Four short supports hold a round sheet cover, and the hood on it, above the steel base of a robot's turret.

- Base: 10 mm mild steel, welded and coated as a frame. Its top is the datum.
- Underside of the cover: 9 above the datum. The cover is 2 thick.
- On the cover, over each support, stands a foot 20 high. An M6 x 30 screw comes down through foot and cover and must hold in this part.
- Space on the base: a circle 30 across round each screw's axis.
- Load: a quarter of the covers, less than 10 kg in all, and the screw's pull.
- The hood is taken off for service by M4 screws in the sides of the feet. The thread in this part is undone when the cover itself comes off, and must stand that again and again.

400 pieces a year.

Only 9 mm of height is available, and the screw reaches 30 - 20 - 2 = 8 into it. In steel that is 1.3 times the thread's diameter, enough for an M6 that is often undone. Aluminium would wear sooner and could not be welded to the base.

So the part is a slice of 16 mm round S235, 9 long, tapped M6 right through. The 5 mm wall leaves metal for a weld all round the foot and stays inside the 30 circle.

The bar is sawn to length and welded on. The thread is cut afterwards, so that weld heat and spatter cannot spoil it. By then the base closes the hole's lower end, and even a bottoming tap would leave the last 2 short of full thread: 7, where the screw needs 8. So the 5 mm tapping drill goes on 4 into the base, and the tap follows it until the thread is full over all 9.

The model, in build123d:

```python
"""Table post."""

from functools import cache
from build123d import *

PANEL = 2  # cabinet, lid, roofs and covers
HULL_Z = (100, 276)
DECK_T = 8
DECK_Z = HULL_Z[1] + DECK_T
DRUM_H = 26
SEAT_T = 12
PILOT = 2
RING_Z = DECK_Z + DRUM_H + SEAT_T - PILOT
RING_H = 30
RING_STEP = 6
TURRET_Z = RING_Z + RING_STEP + RING_H - PILOT
BASE_T = 10
FLOOR_Z = TURRET_Z + BASE_T
TABLE_Z = 375


def make_tube(d, wall, length):
    with BuildPart() as tube:
        with BuildSketch():
            Circle(d / 2)
            Circle(d / 2 - wall, mode=Mode.SUBTRACT)
        extrude(amount=length)
    return tube.part


STUD_D = 16
TABLE_POST_H = TABLE_Z - PANEL - FLOOR_Z


@cache
def make_table_post():  # tapped M6
    return make_tube(STUD_D, (STUD_D - 6) / 2, TABLE_POST_H)


result = make_table_post()
```
